The cradle holds a video camera on the tilt motor of a steadied mount. Origin: where the tilt axis (x, to the right) crosses the roll axis (y, forward); z up.
- Motor face at x −16, facing right, with M2.5 threads 6 mm from the axis, fore, aft, above and below. They must be reachable with a driver along the axis.
- Camera: 22 mm thick, 76 long and 38 high, with its left side at x 17 and its middle at y −2.5, z 0. An M3 thread, 6 mm deep, is in that side at y 19. A 21 mm strap goes round it as well.
- A motion sensor, 7 × 13 × 16 mm, must move rigidly with the camera.
- Balance: the camera shifts 2.5 mm each way fore and aft, and camera and cradle together 2.5 mm up and down.
- Up to 0.1 kg in a 3 g landing, tilted 90 degrees either way.
- 10 a year.

The camera must stand 33 mm from the motor's face so that it balances the motor, yet a driver has to reach the screws between them. So I make a U-shaped piece: a disc on the motor, a riser behind the axis, and a shelf for the camera.

It is sintered in PA12, light and in one piece. Disc and shelf are 2.5 mm thick and the riser 4 mm. At 3 g, 2.9 N acts 44 mm from the motor: 0.13 N m, or about 8 MPa where the rear motor slot leaves 16 mm of the disc's 24 mm width. Sintered PA12 breaks at over 40 MPa.

The riser sits 11 to 15 mm behind the axis, clear of the screw heads. A 22 × 17 mm opening in the shelf lets the driver through. The motor slots run up and down and the camera's slot fore and aft, each with 5 mm of travel. A ledge reaches 9 mm under the camera, so the single M3 screw cannot let it turn. The shelf runs forward to y 40, which leaves room on its back for the sensor.

The part in OpenSCAD (millimetres):

```openscad
// Camera cradle. About the point where roll and tilt axes cross. The camera stands on the ledge and is screwed to the shelf.

$fn = 96;
eps = 0.01;

M3_CLEAR = 3.4;
M25_CLEAR = 2.9;
TILT_X = -40;
PANCAKE_H = 24;
PANCAKE_FACE = [[-6, 0], [6, 0], [0, -6], [0, 6]];
BALANCE_TRAVEL = 5;  // the cradle slides up and down on the motor and the camera fore and aft on the shelf, until the camera stays where it is put
CRADLE_X = TILT_X + PANCAKE_H;
CRADLE_W = 24;
RISER_T = 4;
SHELF_R = 4;
SHELF_EYE = [22, 17];
LEDGE = [9, 2];
CRADLE_T = 2.5;
SHELF_X = 17;
CRADLE_RISER_Y = -15;
SHELF_Y = [-20, 40];
CAMERA = [22, 76, 38];
CAMERA_OFF = [-2.5, 0];
CAMERA_SCREW_Y = 19;

// Slot along x, travel between the centres of its ends
module slot(travel, d) {
    hull()
        for (x = [-travel / 2, travel / 2])
            translate([x, 0]) circle(d = d);
}

// Plate across the x axis, from a profile drawn in y and z
module plate(x) {
    translate([x, 0, 0])
        rotate([90, 0, 90])
            linear_extrude(CRADLE_T) children();
}

module motor_face() {
    difference() {
        union() {
            circle(d = CRADLE_W);
            translate([CRADLE_RISER_Y, -CRADLE_W / 2])
                square([-CRADLE_RISER_Y, CRADLE_W]);
        }
        for (p = PANCAKE_FACE)
            translate(p) rotate(90) slot(BALANCE_TRAVEL, M25_CLEAR);
    }
}

module shelf() {
    bottom = CAMERA_OFF[1] - CAMERA[2] / 2;
    top = CAMERA_OFF[1] + CAMERA[2] / 2;
    difference() {
        hull() {
            translate([SHELF_Y[0], bottom])
                square([SHELF_Y[1] - SHELF_Y[0], CAMERA[2] - SHELF_R]);
            for (y = [SHELF_Y[0] + SHELF_R, SHELF_Y[1] - SHELF_R])
                translate([y, top - SHELF_R]) circle(SHELF_R);
        }
        // the driver reaches the motor's screws through here
        rotate(90) slot(SHELF_EYE[0] - SHELF_EYE[1], SHELF_EYE[1]);
        translate([CAMERA_SCREW_Y, CAMERA_OFF[1]])
            slot(BALANCE_TRAVEL, M3_CLEAR);
    }
}

module ledge() {
    // reaches eps up into the shelf, behind its face
    translate([SHELF_X - CRADLE_T, SHELF_Y[0], CAMERA_OFF[1] - CAMERA[2] / 2 - LEDGE[1]]) {
        cube([LEDGE[0] + CRADLE_T, SHELF_Y[1] - SHELF_Y[0], LEDGE[1]]);
        cube([CRADLE_T, SHELF_Y[1] - SHELF_Y[0], LEDGE[1] + eps]);
    }
}

union() {
    plate(CRADLE_X) motor_face();
    translate([CRADLE_X, CRADLE_RISER_Y, -CRADLE_W / 2])
        cube([SHELF_X - CRADLE_X, RISER_T, CRADLE_W]);
    plate(SHELF_X - CRADLE_T) shelf();
    ledge();
}
```
